Technicians need to get at a fuse and some plugs through the back of a robot's painted shell. The opening is 160 mm wide and runs from 222 to 372 mm above the floor, with 14 mm corners. The door should continue the shell's outside. On the centreline that surface lies 208, 198 and 185 mm behind the drive axle at heights of 225, 300 and 360 mm, and at mid-height it falls forward some 8 mm toward the sides of the opening. A frame bonded inside the shell offers a ledge all round, 7 mm wide along the sides and wider in the corners; the ledge's depth and its threaded inserts will be placed to suit your door. It comes off only for service, carries no load beyond a knock, and is needed 200 times a year.

The face curves both ways, so a flat or simply bent sheet would stand proud at the edges. At 200 a year a mould for one small door doesn't pay. Printed PA12 takes the double curve directly and is painted with the shell.

The door is a 2 mm skin cut from the shell's own surface. It measures 159 x 149 mm with 13.5 mm corners, which leaves an even 0.5 mm gap. The ledge backs its edge all round, so it needs no ribs.

Four M3 screws hold it, one near each corner, 12 mm in from the opening's edges. In the corners the ledge is wide enough to carry an insert there. Because the surface leans and curves, each 3.4 mm hole is square to the skin at its own place, and the screw heads sit flat.

CAD program (CadQuery, mm):

```python
"""Service door."""

import math
import cadquery as cq

SEAM = 1
SKIRT_Z = 38
SKIRT_TOP = 98
MID_Y = 10  # the widest line of every section
OVAL = 0.2  # share of an ellipse in each section, which crowns its four sides
COLUMN = [(30, 150, -158, 198, 3.7, 3.3), (60, 160, -173, 206, 3.7, 3.3),
          (98, 167, -188, 213, 3.7, 3.3),  # the bell flares down to its rim for draft
          (160, 165, -186, 211, 3.7, 3.3), (225, 162, -181, 208, 3.9, 3.5), (300, 156, -171, 198, 4.4, 3.9), (360, 152, -163, 185, 4.9, 4.3),
          (420, 150, -157, 171, 5.2, 4.7), (480, 148, -151, 158, 5.4, 5.0), (535, 146, -146, 152, 5.4, 5.2), (605, 145, -141, 151, 5.4, 5.4),
          (700, 144, -134, 151, 5.6, 5.4), (965, 137, -114, 151, 5.6, 5.4), (1200, 128, -98, 150, 5.6, 5.4)]
ARCH_Y, ARCH_Z, ARCH_R, ARCH_X = -13, 140, 120, 203  # the round face of each wheel bulge
ARCH_BLEND = ((54, 0.6), (150, 2.1), (100, 0.9))  # length and fullness of the bulge's run-out: forward, upward, backward
ARCH_FLARE = 0.06  # the arch runs on straight below its centre, with draft
FENDER_Z, FENDER_SQUASH, FENDER_EDGE, FENDER_TUCK = 105, 1.3, 8, 6  # the same bulge in the skirt
COVER_CROWN = 228
DOOR_W, DOOR_Z, DOOR_TOP, DOOR_R, DOOR_T = 160, 222, 372, 14, 2  # service door in the back of the bell
DOOR_LAP = 10
DOOR_SCREW_IN = 12


def sin(degrees):
    return math.sin(math.radians(degrees))


def cos(degrees):
    return math.cos(math.radians(degrees))


def rod(d, start, way, length):
    return cq.Workplane(obj=cq.Solid.makeCylinder(d / 2, length, start, way))


def corners(dx, dy, x=0, y=0):
    return [(x + i * dx / 2, y + j * dy / 2) for i in (-1, 1) for j in (-1, 1)]


def row_at(rows, at):
    """The row between the given ones, on curves that never overshoot them."""
    k = min(max(sum(r[0] <= at for r in rows) - 1, 0), len(rows) - 2)
    rate = lambda i: [(v - u) / (rows[i + 1][0] - rows[i][0]) for u, v in zip(rows[i], rows[i + 1])]
    slope = lambda i: [2 * p * q / (p + q) if p * q > 0 else 0 for p, q in zip(rate(max(i - 1, 0)), rate(min(i, len(rows) - 2)))]
    h = rows[k + 1][0] - rows[k][0]
    t = (at - rows[k][0]) / h
    return [(1 + 2 * t) * (1 - t) ** 2 * a + t * (1 - t) ** 2 * h * p + t * t * (3 - 2 * t) * b + t * t * (t - 1) * h * q
            for a, b, p, q in zip(rows[k], rows[k + 1], slope(k), slope(k + 1))][1:]


def bulge(x, y, z):
    """The column's side, drawn out to the round face over each wheel."""
    dy, low = y - ARCH_Y, z < SKIRT_TOP - SEAM / 2
    dz = FENDER_SQUASH * (z - FENDER_Z) if low else max(z - ARCH_Z, 0)
    flare = 0 if low else ARCH_FLARE * 12 * math.log1p(math.exp((ARCH_Z - z) / 12))
    face = ARCH_X - FENDER_TUCK * (max(SKIRT_TOP - z, 0) / (SKIRT_TOP - SKIRT_Z)) ** 1.5 * low
    rho = math.hypot(dy, dz, 1)
    length, full = (a + (b - a) * (max(dz, 0) / rho) ** 2.5 for a, b in zip(ARCH_BLEND[0 if dy < 0 else 2], ARCH_BLEND[1]))
    t = (rho - ARCH_R - flare) / length
    if t >= 1:
        return x
    x += (face - x) * ((1 - t) ** 3 * (1 + full * t) if t > 0 else 1 - (3 - full) * t + 3 * t * t)
    crown = FENDER_EDGE + flare + (COVER_CROWN - 2 - ARCH_X - FENDER_EDGE) * max(1 - (rho / ARCH_R) ** 2, 0) ** (1.5 if low else 1)
    return x if x < face else face + crown * math.tanh((x - face) / crown)


def outline(z, count=480):
    """The right half of the column's section at z, from the middle of the front to the middle of the back."""
    half, front, back, n_front, n_back = row_at(COLUMN if z < SKIRT_TOP - SEAM / 2 else [row for row in COLUMN if row[0] >= SKIRT_TOP], z)
    points = []
    for k in range(count + 1):
        s, c = sin(180 * k / count), -cos(180 * k / count)
        depth, n = (MID_Y - front, n_front) if c < 0 else (back - MID_Y, n_back)
        r = OVAL + (1 - OVAL) * (abs(s) ** n + abs(c) ** n) ** (-1 / n)
        y = MID_Y + depth * r * c
        points.append((bulge(half * r * s, y, z), y))
    return points


def normals(z):
    """For each point of the outline: its outward direction in plan, and how much a wall's slope widens it in plan."""
    here, found = outline(z), []
    line = [(-here[1][0], here[1][1]), *here, (-here[-2][0], here[-2][1])]
    for (x0, y0), (x, y), (x1, y1), (xa, ya) in zip(line, here, line[2:], outline(z + 0.1)):
        length = math.hypot(x1 - x0, y1 - y0)
        nx, ny = (y1 - y0) / length, (x0 - x1) / length
        found.append((nx, ny, math.hypot(1, ((xa - x) * nx + (ya - y) * ny) / 0.1)))
    return found


def skin_at(z, x, inset=0):
    """The point at the back of the column at height z with that x, and the way out of it in plan."""
    line = [(px - nx * inset * lean, py - ny * inset * lean, nx, ny)
            for (px, py), (nx, ny, lean) in zip(outline(z), normals(z))][::-1]
    value = abs(x)
    a, b = next((a, b) for a, b in zip(line, line[1:]) if b[0] >= value)
    px, py, nx, ny = (u + (v - u) * (value - a[0]) / (b[0] - a[0]) for u, v in zip(a, b))
    side = math.copysign(1, x or 1)
    return cq.Vector(side * px, py, z), cq.Vector(side * nx, ny, 0).normalized()


def door_prism(grow=0):
    """The service door's opening, drawn out through the back of the bell."""
    return (
        cq.Workplane(origin=(0, 190, (DOOR_Z + DOOR_TOP) / 2))
        .box(DOOR_W + 2 * grow, 80, DOOR_TOP - DOOR_Z + 2 * grow)
        .edges("|Y")
        .fillet(DOOR_R + grow)
    )


def bell_back(inset):
    """The back of the bell round the service door as a solid, set in by inset."""
    low, high, half = DOOR_Z - 2 * DOOR_LAP, DOOR_TOP + 1.5 * DOOR_LAP, DOOR_W / 2 + 2 * DOOR_LAP
    sections = []
    for k in range(13):
        z = low + (high - low) * k / 12
        row = [skin_at(z, half * i / 6, inset)[0] for i in range(-6, 7)]
        closing = cq.Wire.makePolygon([row[-1], cq.Vector(half, 140, z), cq.Vector(-half, 140, z), row[0]], close=False)
        skin = cq.Edge.makeSpline(row, parameters=list(range(13)))
        sections.append(cq.Wire.assembleEdges([skin, *closing.Edges()]))
    return cq.Workplane(obj=cq.Solid.makeLoft(sections))


def door_screws():
    """Each screw of the service door stands square on its face."""
    screws = []
    for x, z in corners(DOOR_W - 2 * DOOR_SCREW_IN, DOOR_TOP - DOOR_Z - 2 * DOOR_SCREW_IN, 0, (DOOR_Z + DOOR_TOP) / 2):
        (point, way), (above, _), (below, _) = (skin_at(z + dz, x) for dz in (0, 1, -1))
        screws.append((point, (above - below).cross(cq.Vector(way.y, -way.x, 0)).normalized()))
    return screws


door = bell_back(0).intersect(door_prism(-SEAM / 2)).cut(bell_back(DOOR_T))
for point, way in door_screws():
    door = door.cut(rod(3.4, point + way, way * -1, 5))

result = door
```
